You are designing the floor of a wheeled laser cabinet, 550 wide and 920 deep, about 150 kg in all. Datum is the middle of the floor, y to the rear.

Posts are welded on at the corners, and 25 mm square rails along the edges between them. Levelling feet with M12 studs stand under the posts at (±250, ±440), in weld nuts (DIN 929) on the floor's underside. Four castors with M12 stems also go on. Each swivels within 58 of its stem, and the feet are 76 across at the ground.

A 42 kg power supply has M5 screws at (±222, −250) and (±222, −10). A 34 kg water cooler, which covers y = 35 to 285, has them at (±212, 65) and (±212, 255). Nuts can't be reached from below once the cabinet stands. A leak must run out and not collect. Quantity 150 a year.

The rails stiffen all four edges, so a flat plate is enough: S235, 3.04 thick, laser cut with every hole in one go, then welded and coated with the frame.

The units bear near the sides, close to the rails. Half the supply's weight, 206 N, acts about 40 from a rail over 270 of length: 6 x 206 x 40 / (270 x 3.04²) = 20 MPa, against a yield of 235.

The castors go at (±237, ±342), 99 from the feet, so the wheels swivel clear of the feet's pads and still stand close to the rails. The castors have 13 mm holes. At the feet that would be 1.8 too small: the weld nut's collar, 14.8 across, must sit in the hole. These four are 15. Eight 7 mm holes take M5 rivet nuts, which are set from above.

Four more 13 mm holes are drains, two in front of the cooler and two behind it. The corners are rounded by 6.

The part in build123d (millimetres):

```python
"""Cabinet floor."""

import math
from build123d import *

def top(z, x=0, y=0):
    return Plane((x, y, z), (1, 0, 0), (0, 0, 1))


def grid(w, h, x=0, y=0):
    return [(x + i * w / 2, y + j * h / 2) for i, j in ((1, 1), (-1, 1), (-1, -1), (1, -1))]


def hull(*circles):
    """The outline stretched round circles (x, y, r), listed anticlockwise."""
    if len(circles) == 1:
        x, y, r = circles[0]
        return Face(Wire.make_circle(r, top(0, x, y)))
    ways = [math.atan2(b[1] - a[1], b[0] - a[0]) - math.acos((a[2] - b[2]) / math.dist(a[:2], b[:2])) for a, b in zip(circles, circles[1:] + circles[:1])]
    rim = lambda c, way: (c[0] + c[2] * math.cos(way), c[1] + c[2] * math.sin(way))
    edges = []
    for k, c in enumerate(circles):
        middle = ways[k - 1] + (ways[k] - ways[k - 1]) % math.tau / 2
        edges += [Edge.make_three_point_arc(rim(c, ways[k - 1]), rim(c, middle), rim(c, ways[k])), Edge.make_line(rim(c, ways[k]), rim(circles[(k + 1) % len(circles)], ways[k]))]
    return Face(Wire(edges))


def disc(d, x=0, y=0):
    return hull((x, y, d / 2))


def tile(w, h, r, x=0, y=0):
    """A rectangle with round corners."""
    return hull(*dict.fromkeys((*p, r) for p in grid(w - 2 * r, h - 2 * r, x, y)))


def raised(plane, sketch, height, mode=Mode.ADD):
    """The sketch extruded out of the plane, or into it by a negative height."""
    extrude(plane * sketch, abs(height), dir=plane.z_dir * math.copysign(1, height), mode=mode)


def sheet(outline, thickness, *holes):
    """A flat plate with round holes (d, x, y)."""
    with BuildPart() as plate:
        raised(Plane.XY, outline, thickness)
        for d, x, y in holes:
            raised(Plane.XY, disc(d, x, y), thickness, Mode.SUBTRACT)
    return plate.part


WIDE = 550
DEEP = 920
TRAY_T = 3.04
POST = (50, 40)
POST_R = 6
CASTORS_AT, FEET_AT = grid(WIDE - 76, DEEP - 236), grid(WIDE - POST[0], DEEP - POST[1])  # the feet stand under the posts, and the wheels swivel clear of them
COOLER, COOLER_AT, SUPPLY, SUPPLY_AT = (400, 250, 420), (0, 160), (420, 300, 330), (0, -130)
UNIT_SCREWS_AT = [p for size, at in ((COOLER, COOLER_AT), (SUPPLY, SUPPLY_AT)) for p in grid(size[0] + 24, size[1] - 60, *at)]
DRAINS_AT = [(x, y) for x in (-150, 150) for y in (28, 320)]
RIVET_NUT = (5, 7, 10)

FOOT_HOLE = 15  # takes the weld nut's collar, 14.8 across

result = sheet(tile(WIDE, DEEP, POST_R), TRAY_T, *[(13, *p) for p in CASTORS_AT + DRAINS_AT], *[(FOOT_HOLE, *p) for p in FEET_AT], *[(RIVET_NUT[1], *p) for p in UNIT_SCREWS_AT])
```
